A quadcopter's sound screen is a 0.5 mm plastic sheet folded into a U. On its own it flutters and bends. A stiffener is needed along each of its two long edges.

- The sheet's U, seen from above: 234 mm wide outside, wings 98 mm long, outer corner radius 1.5 mm.
- The same piece must fit the upper and the lower edge.
- The sheet's lower edge stands 6.6 mm above the floor and must not touch it.
- It should make the edge at least eight times as stiff against sideways bending as the whole 91 mm high sheet.
- Propeller blades pass about 22 mm inside the wings.
- Ten a year.

The piece follows the sheet's U in one length, so no joint weakens the corners. It is printed in PETG, flat on the bed with the slot upward, and a brim holds the long bar down.

The section is 3.5 mm wide and 4 mm high. Sideways its second moment is about 4 x 3.5³ / 12 = 14 mm⁴, against 91 x 0.5³ / 12 = 0.95 mm⁴ for the sheet: fifteen times as much, or about ten times the stiffness with PETG's lower modulus.

A 0.8 mm slot takes the 0.5 mm sheet with 0.15 mm on each side for glue. It is 2.4 mm deep over a 1.6 mm floor, so the lower rim stays 5 mm above the ground. The slot's mouth widens by 0.3 mm a side to guide the floppy edge in. The U is symmetrical, so the same print turned over fits the other edge.

The model, in OpenSCAD:

```openscad
// Rim.

$fn = 96;

LEAD_IN = 0.3;
SHIELD_W = 234;
WING_L = 98;
SHEET_T = 0.5;
FOLD_R = 1;
RIM_W = 3.5;
RIM_H = 4;
RIM_SLOT = 0.8;
RIM_FLOOR = 1.6;
eps = 0.01;

// The shield's outline, grown by out, with its two front corners rounded and its wings ending at y = end.
module outline(out, end) {
    w = SHIELD_W + 2 * out;
    r = max(FOLD_R + SHEET_T + out, 0);
    hull() {
        translate([-w / 2, r - out])
            square([w, end + out - r]);
        if (r > 0)
            for (side = [-1, 1])
                translate([side * (w / 2 - r), r - out])
                    circle(r);
    }
}

// A band of that width along the middle of the shield's sheet; the front panel's outer face lies on y = 0.
module folded_band(width, end = WING_L) {
    grow = (width - SHEET_T) / 2;
    difference() {
        outline(grow, end);
        outline(-SHEET_T - grow, end + eps);
    }
}

difference() {
    linear_extrude(RIM_H)
        folded_band(RIM_W);
    translate([0, 0, RIM_FLOOR])
        linear_extrude(RIM_H)
            folded_band(RIM_SLOT, WING_L + 1);
    // lead-in for the sheet
    translate([0, 0, RIM_H - 0.4])
        linear_extrude(RIM_H)
            folded_band(RIM_SLOT + 2 * LEAD_IN, WING_L + 1);
}
```
